We need 16,000 a year of a small piece that grips a quadcopter's arm under its motor. The arm is a carbon tube, 25 mm outside with a 1 mm wall. One piece sits above it and an identical one below, between two plates 32 mm apart.

Take the tube's axis at the piece's middle as datum. M3 bolts pass at ±15.5 mm across the tube, 750 N each. On the centreline an M2.5 x 8 screw comes down through the 2 mm upper plate. It must hold that plate to the upper piece when the bolts are out, and its end must enter the tube's wall.

Along the tube there is 4 mm of room toward the motor's screws and 6 mm the other way. Thrust and propeller moment together load each pair with about 70 N. The place is wet and it shakes.

All the bolt force lands on a very short length of tube, so the section is stout: 2.5 mm walls, a 3 mm back and a 3.5 mm crown. The crown is tapped M2.5, which gives 1.4 diameters of thread. The 8 mm screw then still passes the tube's wall by 1.5 mm. Lower pieces carry the same thread unused, so there is only one part to stock.

The piece is 7 mm long. That fits the room with 0.5 mm to spare on the motor side and leaves 1.8 mm of metal each side of a 3.4 mm bolt hole. A pair leaves a 1 mm split, so the bolts squeeze the tube.

The profile is extruded in 6061-T6. Our saw can't hold slices under 20 mm, so blanks are cut at 20 and faced down, then drilled, tapped and anodised. I estimate 235 MPa beside the thread at full bolt force, against a yield of 240, so 750 N is about the most it takes without a permanent set.

CAD program (CadQuery, mm):

```python
"""Tip clamp. One piece for above and below; only the upper halves use the thread in the crown."""

import cadquery as cq

HEAD_BAY = 32  # clear height between the motor plates
TUBE_D = 25
CLAMP_WIDTH = 40
TIP_SECTION = {"height": HEAD_BAY, "gap": 1, "wall": 2.5, "back": 3, "lip": 2.5, "void_r": 1.2}
CLAMP_EDGE_R = 0.4
BOLT_SPAN = 31  # across the tube
CLAMP_HOLE = 3.4  # M3, with room for the extrusion's scatter
TIP_LENGTH = 7
HEAD_PIN_D = 2.5
TIP_CLAMP_HOLES = [(0, k * BOLT_SPAN / 2) for k in (-1, 1)]


def clamp_extrusion(length, height, gap, wall, back, lip, void_r):
    """An extrusion: half a tube seat between two hollow corners. The origin is the tube's axis; height is that of both halves on their tube."""
    tube = cq.Workplane("YZ").circle(TUBE_D / 2).extrude(length / 2, both=True)
    seat_wall = cq.Workplane("YZ").circle(TUBE_D / 2 + wall).extrude(length / 2, both=True)
    voids = (
        cq.Workplane("YZ")
        .moveTo(0, gap / 2 + lip)
        .rect(CLAMP_WIDTH - 2 * wall, (height - gap) / 2 - lip - back, centered=(True, False))
        .extrude(length / 2, both=True)
        .cut(seat_wall)
        .edges("|X")
        .fillet(void_r)
    )
    return (
        cq.Workplane("YZ")
        .moveTo(0, gap / 2)
        .rect(CLAMP_WIDTH, (height - gap) / 2, centered=(True, False))
        .extrude(length / 2, both=True)
        .cut(tube)
        .edges("|X")
        .fillet(CLAMP_EDGE_R)
        .cut(voids)
    )


def clamp_half(section, length, holes):
    """A length of an extrusion along x, its back upward, with the bolt holes."""
    bolts = cq.Workplane("XY").pushPoints(holes).circle(CLAMP_HOLE / 2).extrude(section["height"])
    return clamp_extrusion(length, **section).cut(bolts)


pin = cq.Workplane("XY").circle(HEAD_PIN_D / 2).extrude(HEAD_BAY)

result = clamp_half(TIP_SECTION, TIP_LENGTH, TIP_CLAMP_HOLES).cut(pin)
```
